- An outer skin for the lower half of a robot's right upper arm. It takes the scuffs, and can be replaced when it looks bad.
- Datum: where the arm's long axis meets the shoulder's roll axis; down is along the arm.
- The arm is a folded shell, open toward the body: front and rear walls 53 mm from the axis, outer wall at 58 mm, front outer corner cut off by 30 mm. Its bends have a 6 mm outside radius, and it ends 140 mm down.
- Screws already cross the front and rear walls 123 mm down, 12 mm outward and 32 mm inward of the axis: M4, into a plate inside, which carries the lower arm.
- The shoulder's fork swings past the front and rear walls, 4 mm off them, down to about 70 mm.
- Below the shell the elbow turns.
- 10 a year.

Scuffs ask for little strength, and the fork leaves only 4 mm beside the arm. A 2 mm skin uses half of that and leaves the other half as clearance. It is 5052 sheet, laser-cut, folded and powder-coated.

The sleeve repeats the shell's outline one gauge further out, with one square bend and two of 45°. Its inside radius is 2 mm, tighter than the shell's 6 mm outside, so it touches on the flats and never rides on the bends. It is open toward the body like the shell, and goes on from the outside.

It needs no screws of its own. The four that already hold the plate inside the arm pass through 4.5 mm holes in it, so changing a scratched sleeve means four screws. They also carry the lower arm, which must be held up meanwhile.

It runs from 58 to 140 mm down and ends level with the shell, clear of the turning elbow. The slanted face has four slots of 30 × 6 mm.

The model, in FreeCAD:

```python
"""Arm sleeve right. Slotted cover over the lower half of the upper arm; the shell behind the slots is closed."""

import math
import FreeCAD as App
import Part
from FreeCAD import Vector

CLEAR = {3: 3.4, 4: 4.5, 5: 5.5, 6: 6.6, 8: 9.0}
SKIN = 2
ARM_X = 53
ARM_OUT = 58
ARM_IN = -50
ARM_CHAMFER = 30
ARM_END = -138
ARM_SCREWS, SLEEVE_TOP = (-32, 12), -58
ARM_DECK = -123
X, Y, Z = Vector(1, 0, 0), Vector(0, 1, 0), Vector(0, 0, 1)


def rounded(corners, r, low, top):
    """The prism over corners (x, y) from low to top, its upright edges rounded except those at ARM_IN."""
    points = [Vector(x, y, low) for x, y in corners]
    block = Part.Face(Part.makePolygon(points + points[:1])).extrude(Z * (top - low))
    bends = [e for e in block.Edges if e.BoundBox.ZLength > 1 and e.CenterOfMass.y > ARM_IN + 1]
    return block.makeFillet(r, bends)


def slot(centre, length, width, along, way):
    """A round-ended slot of overall length along a direction, cut to the depth and direction of way."""
    side = along.cross(way).normalize() * (width / 2)
    half = along * ((length - width) / 2)
    tip = along * (length / 2)
    a, b = centre - half + side, centre + half + side
    c, d = centre + half - side, centre - half - side
    edges = [
        Part.LineSegment(a, b).toShape(),
        Part.Arc(b, centre + tip, c).toShape(),
        Part.LineSegment(c, d).toShape(),
        Part.Arc(d, centre - tip, a).toShape(),
    ]
    return Part.Face(Part.Wire(edges)).extrude(way)


def drilled(d, depth, way, *mouths):
    """Flat-ended holes from their mouths along a way."""
    return [Part.makeCylinder(d / 2, depth, p, way) for p in mouths]


EIGHTH = math.tan(math.radians(22.5))


def arm_corners(off=0):
    x, y = ARM_X - off, ARM_OUT - off
    return (x, ARM_IN), (x, y), (ARM_CHAMFER - ARM_X + off * EIGHTH, y), (-x, ARM_OUT - ARM_CHAMFER - off * EIGHTH), (-x, ARM_IN)


corners, low = arm_corners(-SKIN), ARM_END - 2
a, b = Vector(*corners[2], 0), Vector(*corners[3], 0)

# sheet bent at inside radius SKIN, open at ARM_IN
sleeve = rounded(corners, 2 * SKIN, low, SLEEVE_TOP).cut(rounded(arm_corners(), SKIN, low, SLEEVE_TOP))

# slots through the sloping wall
out = (Y - X).normalize()
across = (X + Y).normalize()
middle = (a + b) * 0.5 + Z * ((SLEEVE_TOP + low) / 2) + out * SKIN
cuts = [slot(middle + Z * u + across * v, 30, 6, Z, out * (-3 * SKIN)) for u in (-18, 18) for v in (-7, 7)]

# screw holes through both side walls
cuts += drilled(CLEAR[4], 2 * (ARM_X + SKIN), X, *(Vector(-ARM_X - SKIN, y, ARM_DECK) for y in ARM_SCREWS))

result = sleeve.cut(cuts)
Part.show(result)
```
